A small rotary oil valve has a spool inside a fixed sleeve, and this part sits on the sleeve's end, seals the spool's stem against oil at about 2 bar, keeps the sleeve from turning, and stops the spool at both ends of a 90° turn. From the sleeve's end face as zero, the seat round the part is an 11 mm bore, a fixed plate closes it at 6 mm, and both sleeve and plate have a slot 1.6 mm wide and 0.9 mm deep across the axis. The stem measures 3.96 mm, the hardened spool's 7 mm end lies flush with the sleeve and has four flats, 1 mm high and 2.4 mm from the axis, facing 27° either side of its flutes, a stalled motor pushes with 0.039 N m, and 3,000 are needed a year.

One piece can do all these jobs if its ends carry the keys. The body is a ring 10.96 mm across and 6 mm high that fills the seat. Below it two dogs, 1.55 mm wide and 0.8 mm high, drop into the sleeve's slot. Above it a tongue of the same width enters the plate's slot, so the sleeve is held through the block.

The dogs end at a 5.8 mm bore. There they reach inside the 7 mm spool's circle and meet its flats after about 90° of turn. A stalled motor presses each with roughly 39 N mm / (2 × 1.6 mm) = 12 N, which is small.

Phosphor bronze runs well against the hardened spool and stem. One O-ring outside seals the seat and one inside seals the stem, at different heights so that the wall between them isn't thinned twice. The block is turned with its grooves, and its ends are then milled down to the dogs and the tongue.

The part in CadQuery (millimetres):

```python
"""Stop block."""

import cadquery as cq

RUN = 0.04
BLOCK_TOP = 46
SLEEVE_D = 11
SLEEVE_Z = 12
SLEEVE_L = 28
STEM_D = 4
STEM_SEAL_Z = 1.7
BLOCK_SEAL_Z = 4.1
DOG_W = 1.6
DOG_H = 0.8
DOG_BORE = 5.8


def band(inner, outer, start, end):
    """A plain ring about z."""
    return cq.Workplane("XY", origin=(0, 0, start)).circle(outer / 2).circle(inner / 2).extrude(end - start)


def seal_groove(d, z, cord, inside=False):
    """Groove that squeezes an O-ring by a fifth against diameter d."""
    root = d + (1 if inside else -1) * 1.6 * cord
    return band(*sorted((root, d - 1 if inside else d + 1)), z - 0.7 * cord, z + 0.7 * cord)


def stop_block_blank():
    top = BLOCK_TOP - SLEEVE_Z - SLEEVE_L + DOG_H
    return (
        cq.Workplane("XY", origin=(0, 0, -DOG_H))
        .circle((SLEEVE_D - RUN) / 2)
        .extrude(top + DOG_H)
        .faces("<Z").chamfer(DOG_H + 0.2)
        .faces(">Z").chamfer(0.2)
        .faces("<Z").workplane(origin=(0, 0, -DOG_H))
        .cboreHole(STEM_D, DOG_BORE, DOG_H)
        .cut(seal_groove(SLEEVE_D, BLOCK_SEAL_Z, 1))
        .cut(seal_groove(STEM_D, STEM_SEAL_Z, 1, inside=True))
    )


result = (
    cq.Workplane("XY")
    .circle(SLEEVE_D)
    .extrude(BLOCK_TOP - SLEEVE_Z - SLEEVE_L)
    .union(cq.Workplane("XY").box(2 * SLEEVE_D, DOG_W - 0.05, 2 * SLEEVE_D))
    .intersect(stop_block_blank())
)
```
